The front of a tracked carrier needs a shield that keeps brush and stones off its two drives, yet lets air reach them. Measure from the deck rail's front plane and lower edge, 390 above the ground. M8 threaded seats lie 222 either side of the centre: one pair in the front plane, 19 down; the other 26 behind it, 198 down, leaning back 18 degrees toward the ground. The tracks' inner edges are 243 from the centre. Their treads sweep a radius of 116 about an axis 117 behind the plane and 175 down. The deck is 810 wide. At least 90 mm must stay free above the ground. Knocks come at up to 3 km/h. Yearly need: 100.

One sheet, folded three times by 10, 8 and 15 degrees, follows the seats and draws in toward the ground. The folds stiffen it, so 2.5 mm is enough to handle; S355 resists dents better than mild steel. How it takes knocks is to be tested. It is laser-cut, then folded on the brake.

The upper part is 730 wide for its first 45 mm, then 810, and covers the tracks' tops. Its wings end 36 mm below the first fold, because farther down the treads would strike them. Below that the sheet is 476 wide, 5 mm clear of each track. The lower edge stays about 106 mm above the ground.

Slots of 40 x 14 on a 63.5 pitch let air in and stop stones larger than 14 mm. The four 10 mm holes give M8 screws 2 mm of play, to suit welded seats and folding errors.

The model, in FreeCAD:

```python
"""Front guard. The origin is at mid-width on the deck rail's front plane, 2 above the rail's lower edge; z is up.
The model is turned half round: -x (ASTERN) points ahead, +y (LEFT) to the carrier's right."""

import math

import FreeCAD as App
import Part
from FreeCAD import Vector

SIDES = (-1, 1)  # right, left, as seen from ahead
ASTERN = Vector(-1, 0, 0)
LEFT = Vector(0, 1, 0)
CLEAR = {3: 3.4, 4: 4.5, 5: 5.5, 6: 6.6, 8: 9, 10: 11, 12: 12.5, 16: 17}
DECK_W = 810
TUBE_W = 40
BAY_Y = DECK_W / 2 - TUBE_W
GUARD_T, GUARD_FACETS, GUARD_BENDS = 2.5, (84, 75, 74, 66), (10, 8, 15)
GUARD_ROWS = ((70.5,), (13.5, 37.5, 61.5), (14, 37, 60), (16, 39))
GUARD_SLOT, GUARD_SLOT_PITCH, GUARD_WAIST, GUARD_NOTCH, GUARD_WING = (40, 14), 63.5, 238, 45, 36
GUARD_BOLT_Y = 222
GUARD_BOLTS = ((0, 21), (2, 43))


def outline(*corners):
    """A face through corners (u, v); a third entry is the radius that rounds that square corner."""
    points = [Vector(c[0], c[1], 0) for c in corners]
    turns = []
    for i, (p, corner) in enumerate(zip(points, corners)):
        radius = corner[2] if len(corner) == 3 else 0
        back = (points[i - 1] - p).normalize()
        ahead = (points[(i + 1) % len(points)] - p).normalize()
        middle = p + (back + ahead) * (radius * (1 - math.sqrt(0.5)))
        turns.append((p + back * radius, middle, p + ahead * radius, radius))
    edges = []
    for i, (start, middle, end, radius) in enumerate(turns):
        edges.append(Part.LineSegment(turns[i - 1][2], start).toShape())
        if radius:
            edges.append(Part.Arc(start, middle, end).toShape())
    return Part.Face(Part.Wire(edges))


def symmetric(*corners):
    """An outline from its half on the +u side."""
    return outline(*corners, *[(-c[0], *c[1:]) for c in reversed(corners)])


def slot(u, v, length, width, depth):
    r = width / 2
    a = length / 2 - r
    edges = [
        Part.LineSegment(Vector(u - a, v - r, 0), Vector(u + a, v - r, 0)).toShape(),
        Part.Arc(Vector(u + a, v - r, 0), Vector(u + a + r, v, 0), Vector(u + a, v + r, 0)).toShape(),
        Part.LineSegment(Vector(u + a, v + r, 0), Vector(u - a, v + r, 0)).toShape(),
        Part.Arc(Vector(u - a, v + r, 0), Vector(u - a - r, v, 0), Vector(u - a, v - r, 0)).toShape(),
    ]
    return Part.Face(Part.Wire(edges)).extrude(Vector(0, 0, depth))


def past_bend(plane, reach, angle, t):
    """Sheet lies from 0 to t above a plane and runs along its y. Gives the plane that follows a bend at y = reach, of inside radius t."""
    pivot = 2 * t if angle > 0 else -t
    turn = App.Placement(Vector(0, reach, pivot), App.Rotation(Vector(1, 0, 0), angle))
    return plane * turn * App.Placement(Vector(0, 0, -pivot), App.Rotation())


def bend(plane, reach, u0, u1, angle, t):
    """Gives that bend from u0 to u1."""
    corners = [Vector(u0, reach, 0), Vector(u1, reach, 0), Vector(u1, reach, t), Vector(u0, reach, t)]
    end = Part.Face(Part.makePolygon(corners + corners[:1]))
    pivot = Vector(0, reach, 2 * t if angle > 0 else -t)
    solid = end.revolve(pivot, Vector(1 if angle > 0 else -1, 0, 0), abs(angle))
    return solid.transformed(plane.toMatrix())


GUARD_PLANES = [App.Placement(Vector(0, 0, 0), App.Rotation(LEFT, Vector(0, 0, -1), ASTERN, "ZXY"))]
for _length, _angle in zip(GUARD_FACETS, GUARD_BENDS):
    GUARD_PLANES.append(past_bend(GUARD_PLANES[-1], _length, -_angle, GUARD_T))


def guard_sheet():
    """The folded, slotted sheet."""
    wide, (top, upper, lower, chin) = DECK_W / 2, GUARD_FACETS
    shapes = [symmetric((BAY_Y, 0, 2), (BAY_Y, GUARD_NOTCH, 2), (wide, GUARD_NOTCH, 3), (wide, top)),
              symmetric((wide, 0), (wide, GUARD_WING, 3), (GUARD_WAIST, GUARD_WING, 25), (GUARD_WAIST, upper)),
              symmetric((GUARD_WAIST, 0), (GUARD_WAIST, lower)),
              symmetric((GUARD_WAIST, 0), (GUARD_WAIST, chin, 5))]
    parts = []
    for k, (plane, shape) in enumerate(zip(GUARD_PLANES, shapes)):
        openings = []
        for row in GUARD_ROWS[k]:
            last = 6 if k == 0 or k == 1 and row < GUARD_WING else 3
            for n in range(-last, last + 1):
                openings.append(slot(n * GUARD_SLOT_PITCH, row, *GUARD_SLOT, GUARD_T))
        for facet, row in GUARD_BOLTS:
            if facet == k:
                for s in SIDES:
                    openings.append(Part.makeCylinder((CLEAR[8] + 1) / 2, GUARD_T, Vector(s * GUARD_BOLT_Y, row, 0)))
        sheet = shape.extrude(Vector(0, 0, GUARD_T)).cut(openings)
        parts.append(sheet.transformed(plane.toMatrix()))
        if k < len(GUARD_BENDS):
            half = GUARD_WAIST if k else wide
            parts.append(bend(plane, GUARD_FACETS[k], -half, half, -GUARD_BENDS[k], GUARD_T))
    return parts[0].multiFuse(parts[1:]).removeSplitter()


guard = guard_sheet()

result = guard
Part.show(result)
```
